- Side wall of a holder that carries three wafer-carrier shells, one above another, in a spinning washer. Each holder has two.
- Datum: the rotor's axis, and the top of the lowest shelf.
- Four shelves, 6 mm thick, have their tops at 0, 385, 770 and 1,155 mm. Their side edges run from 186 to 542 mm from the axis, 222 mm off the holder's middle. A wheel lies on the top shelf and a ring under the lowest.
- The operator puts shells in from outside by their handles, lifting them 22 mm. Handles are 355 to 395 mm from the axis, 110 to 230 mm above each shelf, and reach 213 mm from the middle.
- A plastic bumper per tier takes M6 screws at 350 and 490 mm from the axis, 55 mm above the shelf.
- At 120 rpm each shell pulls outward with 265 N.
- Water and air at 20 to 60 °C.
- 120 a year.

A hand has to get round a handle that ends only 9 mm from this wall, so the wall must be open there. I cut it by laser from 4 mm 316L sheet: flat, weldable to the shelves and fit for hot water.

The plate is 356 mm deep and 1,161 mm high, flush with the top of the upper shelf and the underside of the lowest. Wheel and ring can then lie flat on the shelves.

Each tier has a notch 245 mm deep and 250 mm high, from 95 to 345 mm above its shelf. It is open to the front, so the hands go in and out with the shell. Its inner corners have a 30 mm radius. Edges as sharp as the laser leaves them, and square corners at the notch's mouth, can cut a hand. So I round those two corners to 10 mm. The notch's edges, and the plate's front edges, which the hands pass too, are ground to a 0.5 mm radius on both faces after cutting.

Behind the notches a strip of 111 mm remains. Three shells pull with 795 N, half of it on each side. Spread over the height, that gives 398 × 1,155/8/(4 × 111²/6) = 7 MPa, which leaves ample room for the pull of the holder's own steel.

Six 6.6 mm holes take the bumpers' screws.

The model, in CadQuery:

```python
"""Shell side.

x points outward and starts 375 mm from the rotor's axis; y points up from the top of the lowest shelf; z = 0 is the middle of the sheet.
"""

import cadquery as cq

CLEAR = {3: 3.4, 4: 4.5, 5: 5.5, 6: 6.6, 8: 9, 10: 11, 12: 13.5}  # clearance holes, ISO 273 medium
TIER = 385
TIERS = 3
SHELF_T = 6
SIDE_T = 4
MOUTH_Y = 166
EDGE_Y = MOUTH_Y + 1  # the holders' outer edge
SHELL_BACK = -189
SHELL_NOTCH = (220, 245, 250, 30)
NOTCH_MOUTH_R = 10
HAND_EDGE_R = 0.5  # on the edges that hands pass
BUMPER_SCREWS = (-70, 70)
SHELL_BUMPER_AT = (45, 55)


def hand_notches(z, depth, height, radius):
    """Open to the front, so that the hands go in and out with the load."""
    notch = cq.Sketch().rect(2 * depth, height).vertices().fillet(radius)
    return (
        cq.Workplane("XY")
        .pushPoints([(EDGE_Y, k * TIER + z) for k in range(TIERS)])
        .placeSketch(notch)
        .extrude(SIDE_T, both=True)
    )


def make_shell_side():
    return (
        cq.Workplane("XY")
        .box(EDGE_Y - SHELL_BACK, TIERS * TIER + SHELF_T, SIDE_T, centered=(False, False, True))
        .translate((SHELL_BACK, -SHELF_T, 0))
        .cut(hand_notches(*SHELL_NOTCH))
        .edges("|Z and >X")
        .edges("not (<Y or >Y)")  # the plate's own corners stay square, for the shelves
        .fillet(NOTCH_MOUTH_R)
        .faces("|Z")
        .edges("not (<X or <Y or >Y)")  # round the notches and along the front
        .fillet(HAND_EDGE_R)
        .faces(">Z")
        .workplane(origin=(0, 0, 0))
        .pushPoints([(SHELL_BUMPER_AT[0] + a, k * TIER + SHELL_BUMPER_AT[1]) for k in range(TIERS) for a in BUMPER_SCREWS])
        .hole(CLEAR[6])
    )


result = make_shell_side()
```
